This link keeps a pallet truck's forks level: it joins a pin on the chassis to one on the fork frame, 136 mm apart. Both pins are 20 mm thick and run in pressed bushes, 23 mm outside and 20 mm long, between lugs 22 mm apart. The link swings 26° above and below level under up to 6 kN of compression. A flat wall stands 21 mm in front of the chassis pin's axis. Two proximity switches beside the link, 48 mm from that pin and 44° above and below level, must just be reached by its edge at each end of the swing. The truck works indoors; 300 links a year.

The load is small: 6 kN on a 30 x 20 mm bar is 10 MPa. The neighbours therefore set the shape.

The plate is 20 mm thick, the length of the bushes, and has 1 mm of play on each side between the lugs. The ends are 38 mm round. That leaves 7.5 mm of steel about each bush, and 2 mm to the wall at any angle.

The bar between them is 30 mm high because it is also the switches' target. At 48 mm from the pin its edge lies 18° off the centreline, and with 26° of swing it reaches the 44° positions.

Laser-cut S355 gives this outline in one pass with no welding. Only the two 23 mm holes need reaming, as they hold press fits. Coating follows, with both holes plugged to keep them to size, before the bushes go in.

The model, in OpenSCAD:

```openscad
// Upper link. The origin lies on the axis of the fork frame's pin; the chassis pin is at x = -136.

$fn = 96;

LEAD_IN = 0.5;
LINK_L = 136;
LINK_T = 20;
LINK_PIN = 20;
eps = 0.01;

ends = [[0, 0], [-LINK_L, 0]];

// Reamed or bored seat through the link, with a lead-in at the top.
module seat(d) {
    translate([0, 0, -eps])
        cylinder(d = d, h = LINK_T + 2 * eps);
    translate([0, 0, LINK_T - LEAD_IN])
        cylinder(r1 = d / 2, r2 = d / 2 + LEAD_IN + eps, h = LEAD_IN + eps);
}

difference() {
    linear_extrude(LINK_T) {
        translate([-LINK_L, -15])
            square([LINK_L, 30]);
        for (p = ends)
            translate(p)
                circle(d = 38);
    }
    for (p = ends)
        translate(p)
            seat(LINK_PIN + 3);
}
```
